In this wind turbine the generator's case turns round a fixed upright shaft, which also holds the winding and leads its cables down.

Heights in mm from the neck's flange face; angles from +x:
- Neck: bore 35 H7, from −3 to 54. Three M8 set screws at 31, at −104°, 16° and 136°. Below it, a tab washer and an M30 × 1.5 lock nut.
- Bearings 35 × 72 × 17, inner rings 46.8 across: the lower, from 54, locates; the upper, from 119, floats on a spring and shim that start at 116.5.
- Winding hub: bore 40, from 85 to 108, with an 8 × 7 × 18 key at 180°, a channel for the leads at 0°, 14 wide and 8 deep over its full height, and a circlip above.
- Three leads, 6.4 together, arrive at 0°, height 94.5, and leave below through an M16 × 1.5 gland.
- Case ceiling: 137.5.
- Storm: 1,200 N sideways at 701. Braking: 70 N m.
- 2,000 yearly.

The worst section is where the shaft enters the neck. There the storm puts 1,200 N × 0.647 m = 777 N m on 4,085 mm³, or 190 MPa. I take 42CrMo4 bar at 30 HRC, which yields at over three times that, and turn it, mill it and grind its seats.

A 45 mm collar from 71 to 85 mm is the stop for both sides: the lock nut draws neck and lower bearing up against it, and the hub rests on top. It stays inside the 46.8 mm inner ring.

The lower bearing's seat is 35.01 mm, a light press. The upper one is 34.97 mm, so that ring can float.

The 14.5 mm bore is also the core size for the gland's thread. Its full width ends at 98 mm, where a 12 mm wide slot lets the leads in. A shallow groove runs on from the slot through the top of the hub's seat, so the leads lie in it while the hub slides down. The keyway lies opposite. Three flats, 1 mm deep, take the set screws.

The model, in CadQuery:

```python
"""Shaft. The fixed hollow shaft. The leads enter by the slot toward +x; the key lies opposite."""

import math
import cadquery as cq

NECK_SCREW_Z = 31
NECK_SCREW_FIRST = -104
NECK_SCREWS = 3
SEAM_Z = 97
BEARING_BORE = 35
BEARING_W = 17
LOWER_BEARING_Z = 54
UPPER_BEARING_Z = 119
SHAFT_PRESS = 0.01
SLIP = 0.03
TOOL_R = 0.4  # in the inside corners of turned faces
SHAFT_END, SHAFT_BORE, SHAFT_THREAD, SHAFT_STEP = -13, 14.5, 30, 2
GLAND_THREAD = 16
GLAND_TAP_L = 12
COLLAR_D, HUB_SEAT_D = 45, 40
FLAT_DEPTH, FLAT_H = 1, 12  # flats for the neck's set screws
KEY_W = 8
KEY_H = 7
KEY_L = 18
KEY_IN_SHAFT = 4
CIRCLIP_BORE = 37.5
CIRCLIP_GROOVE_W = 1.85
TAB_GROOVE_W, TAB_GROOVE_FLOOR, TAB_GROOVE_TOP = 6, 12, 1  # along the shaft's thread
SHIM_T = 1
WAVE_H = 1.5
LEAD_SLOT_W, LEAD_SLOT_L, LEAD_SLOT_Z = 12, 18, 95
LEAD_GROOVE_FLOOR = 18  # from the slot up through the hub's seat: the leads lie in it while the stator slides on
THREAD_RELIEF_D, THREAD_RELIEF_W = 27.7, 3  # DIN 76
SEAT_RELIEF_D, SEAT_RELIEF_W, CENTRE_D = 34.4, 2, 5  # run-out for the grinding wheel, and a 60 degree centre
STATOR_T = 12
HUB_FLANGE_T = 6
CLAMP_T = 4
DRILL_POINT = 0.3  # of the diameter, at 118 degrees
STATOR_Z = SEAM_Z - STATOR_T / 2
HUB_Z, HUB_H = STATOR_Z - HUB_FLANGE_T, HUB_FLANGE_T + STATOR_T + CLAMP_T + 1
KEY_Z = HUB_Z + HUB_H / 2
SHIM_Z, SHAFT_TOP = UPPER_BEARING_Z - WAVE_H - SHIM_T, UPPER_BEARING_Z + BEARING_W
COLLAR_Z, CIRCLIP_Z, BORE_TOP = LOWER_BEARING_Z + BEARING_W, HUB_Z + HUB_H, SEAM_Z + 1
SHAFT_GROOVES = ((THREAD_RELIEF_D, SHAFT_STEP - THREAD_RELIEF_W, THREAD_RELIEF_W), (SEAT_RELIEF_D, COLLAR_Z - SEAT_RELIEF_W, SEAT_RELIEF_W),
                 (CIRCLIP_BORE, CIRCLIP_Z, CIRCLIP_GROOVE_W), (SEAT_RELIEF_D, SHIM_Z, SEAT_RELIEF_W))  # diameter, lower edge, width


def half_section(*corners):
    """The half section of a round piece, from corners (diameter, z)."""
    return cq.Workplane("XZ").polyline([(d / 2, z) for d, z in corners]).close()


def tab_groove():
    """The groove for the tab washer. It runs out at the shaft's end."""
    start = SHAFT_END - TAB_GROOVE_W
    return (
        cq.Workplane("YZ", origin=(TAB_GROOVE_FLOOR, 0, (start + TAB_GROOVE_TOP) / 2))
        .slot2D(TAB_GROOVE_TOP - start, TAB_GROOVE_W, 90)
        .extrude(SHAFT_THREAD)
    )


def lead_groove():
    """The groove that runs on from the leads' slot, out through the top of the hub's seat."""
    return (
        cq.Workplane("YZ", origin=(LEAD_GROOVE_FLOOR, 0, (LEAD_SLOT_Z + SHIM_Z) / 2))
        .slot2D(SHIM_Z - LEAD_SLOT_Z + LEAD_SLOT_W, LEAD_SLOT_W, 90)
        .extrude(HUB_SEAT_D)
    )


slip, tight, hub_seat = BEARING_BORE - SLIP, BEARING_BORE + SHAFT_PRESS, HUB_SEAT_D - SLIP  # the lower bearing's seat is k5
shaft = half_section(
    (0, SHAFT_END), (SHAFT_THREAD - 2, SHAFT_END), (SHAFT_THREAD, SHAFT_END + 1), (SHAFT_THREAD, SHAFT_STEP), (slip - 1, SHAFT_STEP),
    (slip, SHAFT_STEP + 2), (slip, LOWER_BEARING_Z), (tight, LOWER_BEARING_Z + 1), (tight, COLLAR_Z), (COLLAR_D, COLLAR_Z),
    (COLLAR_D, HUB_Z), (hub_seat, HUB_Z), (hub_seat, SHIM_Z), (slip, SHIM_Z), (slip, SHAFT_TOP - 2), (slip - 1, SHAFT_TOP),
    (CENTRE_D, SHAFT_TOP), (0, SHAFT_TOP - CENTRE_D / 2 / math.tan(math.radians(30))),
).revolve(360, (0, 0, 0), (0, 1, 0))

for d, z, radius in ((COLLAR_D, COLLAR_Z, 0.5), (COLLAR_D, HUB_Z, 0.3), (hub_seat, HUB_Z, TOOL_R), (hub_seat, SHIM_Z, 0.5)):
    shaft = (
        shaft.edges("%CIRCLE")
        .filter(lambda e: abs(e.radius() - d / 2) < 1e-3 and abs(e.Center().z - z) < 1e-3)
        .fillet(radius)
    )

for d, z, width in SHAFT_GROOVES:
    shaft = shaft.cut(cq.Workplane("XY", origin=(0, 0, z)).circle((COLLAR_D + 1) / 2).circle(d / 2).extrude(width))

bore = half_section(
    (0, SHAFT_END), (SHAFT_BORE, SHAFT_END), (SHAFT_BORE, BORE_TOP), (0, BORE_TOP + DRILL_POINT * SHAFT_BORE)
).revolve(360, (0, 0, 0), (0, 1, 0))
gland = cq.Workplane("XY", origin=(0, 0, SHAFT_END)).circle(GLAND_THREAD / 2).extrude(GLAND_TAP_L)
lead_slot = cq.Workplane("YZ", origin=(0, 0, LEAD_SLOT_Z)).slot2D(LEAD_SLOT_L, LEAD_SLOT_W, 90).extrude(COLLAR_D)
keyway = (
    cq.Workplane("YZ", origin=(KEY_IN_SHAFT - HUB_SEAT_D / 2, 0, KEY_Z))
    .slot2D(KEY_L, KEY_W, 90)
    .extrude(-KEY_H)
)
flats = (
    cq.Workplane("XY", origin=(0, 0, NECK_SCREW_Z))
    .polarArray(BEARING_BORE / 2 - FLAT_DEPTH, NECK_SCREW_FIRST, 360, NECK_SCREWS)
    .box(2 * FLAT_DEPTH, BEARING_BORE / 2, FLAT_H, centered=(False, True, True))
)

result = (
    shaft.cut(bore)
    .cut(gland)
    .cut(lead_slot)
    .cut(keyway)
    .cut(lead_groove())
    .cut(tab_groove())
    .cut(flats)
)
```
